Datum: the spindle's axis and the leaf's back.
- Works a three-point lock on a substation door or gate, by key from outside and by hand from inside. It turns 90°, with about 3 N m (estimate).
- Spindle: 16 mm, with flats 11 mm apart and an M10 nut. The cam seats 8.2 mm off the leaf's back.
- Two locking rods turn on shoulder screws M8, 35 mm above and below the axis when locked. Each rod must withdraw at least 18 mm.
- A striker 8 mm thick stands on the frame or the second leaf, beside the axis. Its near edge is 60 mm away on doors and 66 on gates. The cam must hook behind it; unlocking lifts that side.
- A fixed stop pin of 12 mm stands 30 mm from the axis, 45° above the line to the striker when locked.
- Damp outdoor air. 240 a year.

Three locking points, a stop and an inside release all turn about one spindle, so they are cut as one flat plate. A laser makes the whole outline from 8 mm mild steel; only the two M8 threads follow, then zinc plating.

- **Tongue:** it reaches 80 mm and overlaps the striker by 20 mm on doors and 14 on gates. It passes 0.2 mm behind the striker's face.
- **Cranks:** at 35 mm from the axis, a quarter turn draws each rod 35 mm, well past the 18 needed.
- **Thickness:** 8 mm gives the M8 screws a thread as long as their diameter.
- **Stop:** a curved slot 12.2 mm wide round the pin lets the cam turn 90°, so the lock needs no other stop.
- **Lever:** it reaches 150 mm to the other side. A hand near its end needs about 21 N (3 N m / 0.14 m).
- **Disc:** 96 mm across, it leaves 9 mm of steel outside the threads.

The spindle's hole has 0.1 mm of play across the flats.

The model, in FreeCAD:

```python
"""Lock cam. The middle tongue points to -X, the inside release lever to +X; the rods hang on two cranks tapped M8.

The origin lies on the spindle's axis; z = 0 is the face toward the leaf, 8.2 mm off the leaf's back, and +Z points into the room.
+Y points down as mounted, so the stop pin at 225 degrees stands above the tongue when locked.
"""

import math

import FreeCAD as App
import Part
from FreeCAD import Vector


def span(size, middle=0):
    return middle - size / 2, middle + size / 2


def polar(radius, angle):
    a = math.radians(angle)
    return Vector(radius * math.cos(a), radius * math.sin(a), 0)


def plate(curves, thickness):
    wire = Part.Wire([c.toShape() for c in curves])
    return Part.Face(wire).extrude(Vector(0, 0, thickness))


LOCK_TURN = 90
SPINDLE_D = 16
SPINDLE_FLATS = 11
CAM_R, CAM_T, CRANK_R, TONGUE_L, TONGUE_W, LEVER_L, LEVER_W = 48, 8, 35, 80, 30, 150, 20
PIVOT_THREAD = 8
STOP_PIN_D = 12
STOP_PIN_R = 30
STOP_PIN_ANGLE = 225

# Spindle hole with two flats
r = SPINDLE_D / 2 + 0.05
y = (SPINDLE_FLATS + 0.1) / 2
x = math.sqrt(r**2 - y**2)
hole = plate([
    Part.Arc(Vector(x, -y, 0), Vector(r, 0, 0), Vector(x, y, 0)),
    Part.LineSegment(Vector(x, y, 0), Vector(-x, y, 0)),
    Part.Arc(Vector(-x, y, 0), Vector(-r, 0, 0), Vector(-x, -y, 0)),
    Part.LineSegment(Vector(-x, -y, 0), Vector(x, -y, 0)),
], CAM_T)

# Outline: round cam with the lever and the tongue
lever_y = LEVER_W / 2
lever_root = math.sqrt(CAM_R**2 - lever_y**2)
lever_end = LEVER_L - lever_y
tongue_y = TONGUE_W / 2
tongue_root = -math.sqrt(CAM_R**2 - tongue_y**2)
tongue_end = tongue_y - TONGUE_L
piece = plate([
    Part.LineSegment(Vector(lever_root, -lever_y, 0), Vector(lever_end, -lever_y, 0)),
    Part.Arc(Vector(lever_end, -lever_y, 0), Vector(LEVER_L, 0, 0), Vector(lever_end, lever_y, 0)),
    Part.LineSegment(Vector(lever_end, lever_y, 0), Vector(lever_root, lever_y, 0)),
    Part.Arc(Vector(lever_root, lever_y, 0), Vector(0, CAM_R, 0), Vector(tongue_root, tongue_y, 0)),
    Part.LineSegment(Vector(tongue_root, tongue_y, 0), Vector(tongue_end, tongue_y, 0)),
    Part.Arc(Vector(tongue_end, tongue_y, 0), Vector(-TONGUE_L, 0, 0), Vector(tongue_end, -tongue_y, 0)),
    Part.LineSegment(Vector(tongue_end, -tongue_y, 0), Vector(tongue_root, -tongue_y, 0)),
    Part.Arc(Vector(tongue_root, -tongue_y, 0), Vector(0, -CAM_R, 0), Vector(lever_root, -lever_y, 0)),
], CAM_T)

# Curved slot for the stop pin
start, end = STOP_PIN_ANGLE - LOCK_TURN, STOP_PIN_ANGLE
middle = (start + end) / 2
slot_r = (STOP_PIN_D + 0.2) / 2
inner, outer = span(2 * slot_r, STOP_PIN_R)
stop_slot = plate([
    Part.Arc(polar(outer, start), polar(outer, middle), polar(outer, end)),
    Part.Arc(polar(outer, end), polar(STOP_PIN_R, end) + polar(slot_r, end + 90), polar(inner, end)),
    Part.Arc(polar(inner, end), polar(inner, middle), polar(inner, start)),
    Part.Arc(polar(inner, start), polar(STOP_PIN_R, start) + polar(slot_r, start - 90), polar(outer, start)),
], CAM_T)

pivots = [Part.makeCylinder(PIVOT_THREAD / 2, CAM_T, Vector(0, y, 0)) for y in span(2 * CRANK_R)]

for tool in [hole, stop_slot] + pivots:
    piece = piece.cut(tool)

result = piece
Part.show(result)
```
